Design the piece that joins a robot's forearm tube to its wrist head and holds the wrist's motor inside the tube. Datum: the head's end face; plus runs into the tube.

- Head: 20 mm bore; four M4 threads at 45 degrees to the main axes, a 4 mm dowel at 180 and a 7 mm cable way at 0, all 19.75 mm from the centre.
- Tube: 58 mm outside, bored to 55.6 for 60 mm. It begins at +4 and is slotted for a 4 x 12 mm key at 180 degrees.
- Gearmotor, 32 mm across: face at +8, 20 mm pilot, four M3 threads on a 27 mm circle.
- The pinion shaft's bearing, 8 x 16 x 5 mm, lies at -16 to -11, inside the head's bore. Behind it the shaft is 13 mm across, from -10 to +5.
- Bending 30 Nm peak; twist 7 Nm.
- The gripper's tips are 431 mm beyond the datum, and play there must stay small.
- The joint must come apart for service.
- 12 a year.

Bearing, motor and tube must share one axis, so one turned piece of 6061-T6 carries all three. A nose, 19.96 mm across and 16 long, enters the head and holds the bearing in its tip. An 8 mm floor takes the motor's pilot and screws, and the M4 screws into the head.

The spigot has to slide out, so it is 0.04 mm smaller than the tube's bore. Over a short spigot that play would show at the jaws. I make it one tube diameter long, 58 mm, which limits the swing at the tips to about 0.3 mm either way. M3 screws near both ends, three and two, then draw it tight.

Only the two end bands touch the tube. Between them the spigot is turned down to 51 mm, with a 1.5 mm wall over the 48 mm bore. This saves weight and makes it easier to slide in. The bands are about 41 mm apart, so 30 Nm presses each with some 720 N. The key takes the twist.

CAD program (build123d, mm):

```python
"""Wrist plug. z = 0 is the wrist's axis; the head's end face, the brief's datum, lies at z = 45, and +z runs into the tube."""

from collections import namedtuple
from functools import cache
from math import acos, atan2, cos, degrees, hypot, radians, sin
from build123d import *

CLEARANCE = {2.5: 2.9, 3: 3.4, 4: 4.5, 5: 5.5, 6: 6.6}
COUNTERBORE = {2.5: 5, 3: 6, 4: 8, 5: 10, 6: 11}
KEY_DEPTH = {2: 1.2, 3: 1.8, 4: 2.5, 5: 3, 6: 3.5}  # DIN 6885, in the shaft
LEAD_IN = 0.5
PLAY = 0.04
PIN_PLAY = 0.02
GLUE_GAP = 0.06
NOSE_D = 20
NOSE_TIP = 29
MOTOR_CIRCLE = 27
SQUARE = (0, 90, 180, 270)
Plug = namedtuple("Plug", "foot tube_d tube_wall bore screw_r screw_m screw_angles side_m cable_d cable_angles key_angle bonded")
WRIST_PLUG = Plug(45, 58, 1.5, 48, 19.75, 4, (45, 135, 225, 315), 3, 7, (0,), 180, False)
TUBE_KEY, PLUG_DOWEL = (4, 12), 4  # the key clocks the tube to the plug, and the dowel the plug to the head, both at 180 degrees
PLUG_FLANGE = 4
PLUG_FLOOR = 8
PLUG_SCREW_Z = 19
PLUG_BAND = 12
PLUG_WALL = 1.5
SOCKET_CUT = 0.6


def polar(r, angle, centre=(0, 0)):
    return centre[0] + r * cos(radians(angle)), centre[1] + r * sin(radians(angle))


def circle_of(d, count, start=0):
    return [polar(d / 2, start + 360 * k / count) for k in range(count)]


def on(points, z, way=1):
    return [Pos(x, y, z) * Rot(0 if way > 0 else 180, 0, 0) for x, y in points]


def radial(r, z, angles):
    return [Rot(0, 0, a) * Pos(r, 0, z) * Rot(0, 90, 0) for a in angles]


def within(frame, places):
    return [frame * p for p in places]


def joined_up(corners):
    """A face from corners that are single points, or arcs of three points."""
    edges = [Edge.make_three_point_arc(*c) for c in corners if len(c) == 3]
    edges += [Edge.make_line(a[-1], b[0]) for a, b in zip(corners, corners[1:] + corners[:1]) if (Vector(a[-1]) - Vector(b[0])).length > 1e-6]
    return Face(Wire(edges))


def wrap(*circles):
    """The outline that runs anticlockwise round circles (x, y, r); a negative r is a hollow, 0 a corner."""
    normals = [degrees(atan2(b[1] - a[1], b[0] - a[0]) - acos((a[2] - b[2]) / hypot(b[0] - a[0], b[1] - a[1]))) for a, b in zip(circles, circles[1:] + circles[:1])]
    corners = []
    for (x, y, r), come, go in zip(circles, normals[-1:] + normals[:-1], normals):
        sweep = (go - come) % 360 if r > 0 else -((come - go) % 360)
        corners.append([polar(r, come + sweep * k / 2, (x, y)) for k in range(3)] if r else [(x, y)])
    return joined_up(corners)


def pad(outlines, z0, z1, plane=Plane.XY, mode=Mode.ADD):
    with BuildSketch(plane.offset(min(z0, z1))) as sketch:
        for outline in outlines if isinstance(outlines, list) else [outlines]:
            add(outline)
    extrude(sketch.sketch, abs(z1 - z0), dir=plane.z_dir, mode=mode)


def pocket(outlines, z0, z1, plane=Plane.XY):
    pad(outlines, z0, z1, plane, Mode.SUBTRACT)


def spun(*profile):
    """A solid of revolution about z from corners (diameter, z); a third number chamfers that corner."""
    points = []
    for before, p, after in zip(profile[-1:] + profile[:-1], profile, profile[1:] + profile[:1]):
        here = Vector(p[0] / 2, 0, p[1])
        points += [here + (Vector(q[0] / 2, 0, q[1]) - here).normalized() * p[2] for q in (before, after)] if len(p) > 2 else [here]
    return Solid.revolve(Face(Wire.make_polygon(points)), 360, Axis.Z)


def turn(*profile, places=(Location(),), mode=Mode.ADD):
    with Locations(*places):
        add(spun(*profile), mode=mode)


def sink(places, *steps):
    """Round holes from corners (diameter, depth)."""
    turn((0, -steps[0][1]), *((d, -z) for d, z in steps if d), (0, -steps[-1][1]), places=places, mode=Mode.SUBTRACT)


def drilled(places, d, depth, point=0, above=0):
    sink(places, (d, -above), (d, depth), *[(0, depth + d / 2 * point)] * bool(point))


def tapped_through(places, m, depth, above=0):
    drilled(places, m, depth, above=above)


def cleared(places, m, depth, sunk=0, above=0):
    """Clearance holes, counterbored by sunk."""
    head = [(COUNTERBORE[m], -above), (COUNTERBORE[m], sunk), (CLEARANCE[m], sunk)] if sunk else [(CLEARANCE[m], -above)]
    sink(places, *head, (CLEARANCE[m], depth))


def key_outline(width, z0, z1):
    return wrap((0, z0 + width / 2, width / 2), (0, z1 - width / 2, width / 2))


def keyseat(d, width, z0, z1, angle=0):
    pocket(key_outline(width, z0, z1), d / 2 - KEY_DEPTH[width], d / 2 + 1, Plane.YZ.rotated((0, 0, angle)))


MOTOR_SCREWS = circle_of(MOTOR_CIRCLE, 4, 22.5)


def plug_screws(plug):
    return [polar(plug.screw_r, angle) for angle in plug.screw_angles]


def plug_dowel(plug):
    return [polar(plug.screw_r, 180)]


def plug_end(plug):
    return plug.foot + PLUG_FLANGE + plug.tube_d


def side_screws(plug, r):
    """Three round the tube's mouth, where its key takes the fourth's place. A plug that comes out has two more, which draw the spigot's far end tight."""
    far = [] if plug.bonded else [plug.key_angle - 45, plug.key_angle + 45]
    return radial(r, plug.foot + PLUG_SCREW_Z, [angle for angle in SQUARE if angle != plug.key_angle]) + radial(r, plug_end(plug) - PLUG_BAND / 2, far)


def plug_leads(plug):
    return [polar(plug.screw_r, angle) for angle in plug.cable_angles]


def motor_nose(foot, face, frame=Location()):
    """The nose that carries the pinion's bearing, and the motor's pilot and screw holes behind it."""
    turn((0, NOSE_TIP), (NOSE_D - PLAY, NOSE_TIP, LEAD_IN), (NOSE_D - PLAY, foot), (0, foot), places=[frame])
    sink(within(frame, on([(0, 0)], face)), (20.7, 0), (20.1, 0.3), (20.1, 2.5), (14, 2.5), (14, face - NOSE_TIP))
    sink(within(frame, on([(0, 0)], NOSE_TIP, -1)), (16.6, 0), (16, 0.3), (16, 5))
    cleared(within(frame, on(MOTOR_SCREWS, foot, -1)), 3, face - foot, sunk=3.5)


def spigot_d(plug):
    """Each spigot is turned to suit the measured bore of its tube."""
    return plug.tube_d - 2 * plug.tube_wall + SOCKET_CUT - (GLUE_GAP if plug.bonded else PLAY)


def spigot_end(plug, screw_z, end):
    """A spigot's profile beyond its first screws: a thin skirt where it is bonded, a waist and a second band where it is screwed."""
    d, band = spigot_d(plug), screw_z + PLUG_BAND / 2
    skirt, waist = round(d - 2 * PLUG_WALL, 1), plug.bore + 2 * PLUG_WALL
    if plug.bonded:
        return (d, end, LEAD_IN), (skirt, end), (skirt, band + 2), (plug.bore, band)
    return (d, band), (waist, band), (waist, end - PLUG_BAND), (d, end - PLUG_BAND), (d, end, 1), (plug.bore, end)


@cache
def make_plug(plug):
    """Closes a tube, bolts it to the joint head and carries the motor."""
    foot, spigot, key_z = plug.foot, spigot_d(plug), plug.foot + PLUG_FLANGE + 1
    with BuildPart() as part:
        turn((0, foot), (plug.tube_d, foot), (plug.tube_d, foot + PLUG_FLANGE, LEAD_IN), (spigot, foot + PLUG_FLANGE), *spigot_end(plug, foot + PLUG_SCREW_Z, plug_end(plug)),
             (plug.bore, foot + PLUG_FLOOR), (0, foot + PLUG_FLOOR))
        motor_nose(foot, foot + PLUG_FLOOR)
        cleared(on(plug_screws(plug), foot + PLUG_FLOOR), plug.screw_m, PLUG_FLOOR)
        drilled(on(plug_leads(plug), foot + PLUG_FLOOR), plug.cable_d, PLUG_FLOOR)
        drilled(on(plug_dowel(plug), foot + PLUG_FLOOR), PLUG_DOWEL + PIN_PLAY, PLUG_FLOOR)
        tapped_through(side_screws(plug, spigot / 2), plug.side_m, 6)
        keyseat(spigot, TUBE_KEY[0], key_z, key_z + TUBE_KEY[1], plug.key_angle)
    return part.part


result = make_plug(WRIST_PLUG)
```
